Design the lower closure of a digital micro servo's housing, which shields the electronics and keeps a tug on the lead away from the solder. With the datum at the centre of its outer floor and z up, it meets a 22.8 x 12.0 mm metal sleeve at z = 3.7, whose hollow at the +y end is 10.4 wide, with round corners of 2.15 radius centred at (±3.05, 8.45) that also turn inwards on the -y side, to a waist 8.0 wide; a 20.6 x 10 mm circuit board has its underside at z = 1.6 and solder tips down to 1.3. Four 1.2 mm screws at (±4.6, ±10) pull up from below, with heads 2.2 across and 0.55 high that may not stand proud, and three 1.0 mm cores leave side by side at the +y end under the sleeve's edge. It sees damp air, dust and drops in a pouch, and 100,000 are needed yearly.

A shallow tray with a notch, screw recesses and locating tongues is one moulding without side actions. Glass-filled nylon keeps the 0.8 mm walls stiff under the screws, and it insulates the solder tips, which stay 0.5 above the floor.

The corner recesses are 0.6 deep, so the 0.55 heads stay below the surface. Above them the floor steps up to z = 1.4, which keeps 0.8 of material there and backs the board 0.2 below it.

At the lead end, two ribs lie across the corners and rise 0.9 past the rim as tongues. With 0.05 play they locate the cover in the sleeve's round corners. The lead's notch is 3.1 wide but only 0.8 high. The sleeve's edge closes it and squeezes the 1.0 cores by a fifth, so the case takes the pull.

The model, in CadQuery:

```python
"""Bottom cover."""

import cadquery as cq

LENGTH, WIDTH, CORNER_R = 22.8, 12, 0.7
BOTTOM_H = 3.7
DRAFT = 1
WALL = 0.8  # moulded walls, floor and ribs
EDGE_BREAK = 0.1
EDGE_R, ROOT_R, BLEND_R = 0.2, 0.3, 0.5
CASE_WALL = 0.8
ROOM_W, ROOM_L, ROOM_R = WIDTH - 2 * CASE_WALL, LENGTH - 2 * CASE_WALL, 2.15  # the sleeve's hollow, milled to size
REAR_BAY_Y = ROOM_L / 2 - ROOM_R
SCREW_X = 4.6
SCREW_Y = 10
SCREW_CLEAR_D = 1.4
RECESS, RECESS_H = 2.8, 0.6
STEP_Z = RECESS_H + WALL
TONGUE_FROM_SCREW, TONGUE_H = 1.25, 0.9
CORE_D = 1  # a core of the lead
NOTCH_W, NOTCH_H = 3 * CORE_D + 0.1, 0.8 * CORE_D  # squeezes the lead by a fifth
DECK_PLAY = 0.05


def level(z):
    return cq.Workplane("XY", origin=(0, 0, z))


def drafted_block(width, length, radius, height):
    """A rounded block that hangs from the rim and narrows downwards."""
    outline = cq.Sketch().rect(width, length).vertices().fillet(radius)
    return level(BOTTOM_H).placeSketch(outline).extrude(-height, taper=DRAFT)


def corner_blocks(z, size, radius, height):
    return (
        level(z)
        .rarray(WIDTH, LENGTH, 2, 2)
        .rect(2 * size, 2 * size)
        .extrude(height)
        .edges("|Z")
        .fillet(radius)
    )


def lead_notch():
    return (
        cq.Workplane("XZ", origin=(0, LENGTH / 2, BOTTOM_H - NOTCH_H / 2))
        .rect(NOTCH_W, NOTCH_H)
        .extrude(WALL + EDGE_BREAK)
        .edges("|Y and <Z")
        .fillet(ROOT_R)
    )


def tongue_bands(z, height):
    """Two ribs that lie across the corners of the lead end."""
    left, right = (
        cq.Workplane("XY")
        .box(WIDTH, WALL, height, centered=(True, True, False))
        .translate((0, -TONGUE_FROM_SCREW, 0))
        .rotate((0, 0, 0), (0, 0, 1), -side * 45)
        .translate((side * SCREW_X, SCREW_Y, z))
        for side in (-1, 1)
    )
    return left.union(right)


recess_r = RECESS - (WIDTH / 2 - SCREW_X)
room = (
    drafted_block(WIDTH - 2 * WALL, LENGTH - 2 * WALL, BLEND_R, BOTTOM_H - WALL)
    .faces("<Z")
    .edges()
    .fillet(ROOT_R)
)
cover = (
    drafted_block(WIDTH, LENGTH, CORNER_R, BOTTOM_H)
    .faces("<Z")
    .edges()
    .fillet(EDGE_R)
    .cut(room)
)
within_walls = level(WALL).rect(WIDTH - WALL, LENGTH - WALL).extrude(BOTTOM_H - WALL)

# Steps over the corner recesses back the board
steps = corner_blocks(WALL, RECESS + WALL, recess_r + WALL, STEP_Z - WALL)
cover = cover.union(steps.intersect(within_walls))

# Corner ribs, which end in tongues that locate the cover in the sleeve
ribs = tongue_bands(WALL, BOTTOM_H - WALL).intersect(within_walls)
rear_bay = (
    level(BOTTOM_H)
    .center(0, REAR_BAY_Y)
    .slot2D(ROOM_W - 2 * DECK_PLAY, 2 * (ROOM_R - DECK_PLAY))
    .extrude(TONGUE_H)
)
tongues = (
    tongue_bands(BOTTOM_H, TONGUE_H)
    .intersect(rear_bay)
    .edges("|Z")
    .fillet(ROOT_R)
    .faces(">Z")
    .edges()
    .chamfer(EDGE_R)
)
cover = cover.union(ribs).union(tongues)

# Recesses for the screw heads, their holes, which run on up the walls to the rim, and the notch that pinches the lead
screw_holes = (
    cq.Workplane("XY")
    .rarray(2 * SCREW_X, 2 * SCREW_Y, 2, 2)
    .circle(SCREW_CLEAR_D / 2)
    .extrude(BOTTOM_H)
)
cover = (
    cover.cut(corner_blocks(0, RECESS, recess_r, RECESS_H))
    .cut(screw_holes)
    .cut(lead_notch())
)

result = cover
```
